Two flat plates, each 2.5 mm thick, form the centre of a spraying drone. Between the arm roots they need something to hold them exactly 40 mm apart, so that they bend as a pair. Each spot has a 3.2 mm hole in both plates, on one upright line, and gets an M3 x 8 button screw from above and another from below.

The load is mostly compression and some pull as the arms lift; most of the thrust passes through other pieces. Fertiliser mist may reach the bay when it is opened. Keep within 12 mm across, because cables pass close by. We use four in each drone, 2,000 a year.

Length is what matters here: 40 mm between two square faces. A turned pillar gives that directly, and 6061 bar is light and, once anodised, stands up to fertiliser.

I make it 7 mm across. That leaves 2 mm of wall round an M3 thread and a ring for the plate to bear on, well inside the 12 mm allowed. An M3 x 8 screw passes 2.5 mm of plate and enters 5.5 mm, so each end is threaded 8 mm deep and the screw can't bottom. The drill runs on to 11 mm to give the tap room. Between the two holes 18 mm stays solid; drilling right through would save under half a gram and ask for a longer drill.

Both ends have a 0.5 mm chamfer round the outside, so no burr there lifts the plate off the face. The mouths of the threads have a 90° countersink, 3.5 mm across: with only 0.1 mm of room round the screw in the plate's hole, a burr from the tap at a sharp mouth could get under the plate. That leaves a flat ring 1.25 mm wide for the plate, and 5.25 mm of thread round the screw.

The model, in OpenSCAD:

```openscad
// Plate spacer.

$fn = 96;

PITCH = 0.5;  // M3
EDGE = 0.5;  // chamfer round the outside of both ends
BAY = 40;  // between the plates
SPACER_D = 7;
SPACER_THREAD = 8;
SPACER_DRILLED = 11;
SPACER_MOUTH = 3.5;  // across the countersinks, which keep the tap's burr off the plates
SPACER_OUTSIDE = [[0, SPACER_D - 2 * EDGE], [EDGE, SPACER_D], [BAY - EDGE, SPACER_D], [BAY, SPACER_D - 2 * EDGE]];
eps = 0.01;

// Solid turned about z, from rows of height and diameter.
module turned(outside) {
    rows = concat([[0, 0]], outside, [[BAY, 0]]);
    rotate_extrude()
        polygon([for (row = rows) [row[1] / 2, row[0]]]);
}

// Threaded hole, down from z = 0.
module threaded_hole() {
    translate([0, 0, -SPACER_THREAD])
        cylinder(d = 3, h = SPACER_THREAD + eps);  // M3
    translate([0, 0, -SPACER_DRILLED])
        cylinder(d = 3 - PITCH, h = SPACER_DRILLED + eps);
    translate([0, 0, -SPACER_MOUTH / 2])
        cylinder(r1 = 0, r2 = SPACER_MOUTH / 2 + eps, h = SPACER_MOUTH / 2 + eps);  // 90° countersink
}

difference() {
    turned(SPACER_OUTSIDE);
    rotate([180, 0, 0]) threaded_hole();
    translate([0, 0, BAY]) threaded_hole();
}
```
